Needed: the front head of an electric cylinder, 600 a year. It carries the whole unit on the customer's plate and guides the rod. Datum: the face against the barrel, z outward.

- Barrel: 72 square, socket 64 x 16 deep, M8 threads on a 56.5 square, 22 deep; dowel hole 3.1 x 4 at (18.5, 30.5). O-ring 60 x 2.
- Customer's plate against the front: 52 bore, M10 screws on 90 (x) by 35 (y).
- Rod 40 mm, in a pressed bush 46 x 27 long. The bush's inner end is at z = -9, and its grease groove at z = 12.5.
- Rod wiper: 48 x 5, with a lip 43 across standing 1.5 further out.
- Rubber ring 55 x 42 x 4, which the piston meets at z = -13.
- Grease plug M8 x 1, head 10 x 2, reached from -y.

Thrust up to 9.8 kN, through barrel and plate screws. Workshop dust.

The plate's 90 mm hole spacing sets the width: 120 mm leaves 9.5 mm outside each 11 mm hole. With 75 mm the other way, the flange covers the barrel.

I mill it from 6061 and anodise it. The spigot and the bush seat are cut in one set-up, because the rod must run true to the barrel.

It is 25 mm thick. The M8 heads have to lie below the front face, so they sit in counterbores 8.5 deep with 16.5 mm left beneath. A boss 51.9 x 2, measured after anodising, enters the customer's 52 mm bore with 0.1 mm of play, as much as the spigot has in the barrel. At 52 mm it would have none, and might not go in.

The 63.9 mm spigot is 10 long, with the O-ring groove on it and a recess 1 mm deep for the rubber ring, so 3 mm of rubber stands free. The bush stops against a 41 mm shoulder. In front of that the wiper snaps into a 48 mm groove behind a 44 mm opening. From the plug's port in the edge, a 3 mm passage leads to the bush.

The part in build123d (millimetres):

```python
"""Front flange."""

from build123d import *

flange_t = 25
edge, lead_in = 0.5, 1  # broken edges; chamfers of threads and spigots
spigot_play = 0.1
CLEAR = {2: 2.4, 4: 4.5, 5: 5.5, 6: 6.6, 8: 9}
dowel_tight = 2.98
dowel_in = 5
tie_square = 56.5
tie_screw = 8
tie_holes = [(sx * tie_square / 2, sy * tie_square / 2) for sx, sy in ((1, 1), (-1, 1), (-1, -1), (1, -1))]
socket_d = 64
tie_dowel = (18.5, 30.5)  # clocks the flange on the barrel
oring_root, oring_groove_w, oring_from = 60.8, 2.7, 3.5
plug_head_h = 2
plug_thread = 8
plug_pitch = 1
port_d, port_tap, port_drill = 10.5, 10, 11.5  # diameter of the head's recess; depths of thread and drill
passage_d = 3
buffer_seat = 1
flange_w, flange_d, flange_corner = 120, 75, 7
boss_d, boss_h = 51.9, 2  # 0.1 of play in the customer's 52 bore, after anodising
mount_d, mount_x, mount_y = 11, 90, 35
mount_holes = [(sx * mount_x / 2, sy * mount_y / 2) for sx, sy in ((1, 1), (-1, 1), (-1, -1), (1, -1))]
sink_d, sink_h = 14, 8.5
front_spigot = 10
front_buffer_d = 55
bush_d = 46
bush_l = 27
bush_stop_d, wiper_d, wiper_h, wiper_lip_d = 41, 48, 5, 44
UNDER = (Align.CENTER, Align.CENTER, Align.MAX)


def section(*corners):
    """The half section of a round piece, from (diameter, height) corners."""
    with BuildSketch(Plane.XZ) as half:
        with BuildLine():
            Polyline(*[(d / 2, z) for d, z in corners], close=True)
        make_face()
    return half.sketch


def faces_at(z, points, up=1):
    """A place for a hole at each point of the face at height z, which looks up (1) or down (-1)."""
    return Locations(*[Plane((x, y, z), z_dir=(0, 0, up)) for x, y in points])


def plug_port(thread_depth, drill_depth):
    for d, depth in ((port_d, plug_head_h), (plug_thread, thread_depth), (plug_thread - plug_pitch, drill_depth)):
        Cylinder(d / 2, depth, align=UNDER, mode=Mode.SUBTRACT)


def spigot(length):
    """Corners of a spigot for the barrel's socket with its O-ring groove, from its root outward."""
    d = socket_d - spigot_play
    return [(d, 0), (d, oring_from), (oring_root, oring_from), (oring_root, oring_from + oring_groove_w), (d, oring_from + oring_groove_w), (d, length - lead_in), (d - 2 * lead_in, length)]


seat, top = buffer_seat - front_spigot, flange_t + boss_h
with BuildPart() as flange:
    with BuildSketch() as outline:
        Rectangle(flange_w, flange_d)
        chamfer(outline.vertices(), flange_corner)
    extrude(amount=flange_t)
    chamfer(flange.edges().filter_by(Plane.XY), edge)
    revolve(section((0, flange_t), (boss_d, flange_t), (boss_d, top - edge), (boss_d - 2 * edge, top), (0, top)), Axis.Z)
    revolve(section((0, 0), *[(d, -z) for d, z in spigot(front_spigot)], (0, -front_spigot)), Axis.Z)
    # Seats of the buffer, the bush and the wiper
    revolve(section((0, -front_spigot), (front_buffer_d, -front_spigot), (front_buffer_d, seat), (bush_d + 2 * edge, seat), (bush_d, seat + edge),
                    (bush_d, seat + bush_l), (bush_stop_d, seat + bush_l), (bush_stop_d, flange_t - wiper_h), (wiper_d, flange_t - wiper_h),
                    (wiper_d, flange_t), (wiper_lip_d, flange_t), (wiper_lip_d, top), (0, top)), Axis.Z, mode=Mode.SUBTRACT)
    with faces_at(flange_t, tie_holes):
        CounterBoreHole(CLEAR[tie_screw] / 2, sink_d / 2, sink_h)
    with faces_at(flange_t, mount_holes):
        Hole(mount_d / 2)
    with faces_at(0, [tie_dowel], -1):
        Hole(dowel_tight / 2, dowel_in + 1)
    # Grease point of the bush
    with Locations(Plane((0, -flange_d / 2, flange_t / 2), z_dir=(0, -1, 0))):
        plug_port(port_tap, port_drill)
        Hole(passage_d / 2, flange_d / 2)

result = flange.part
```
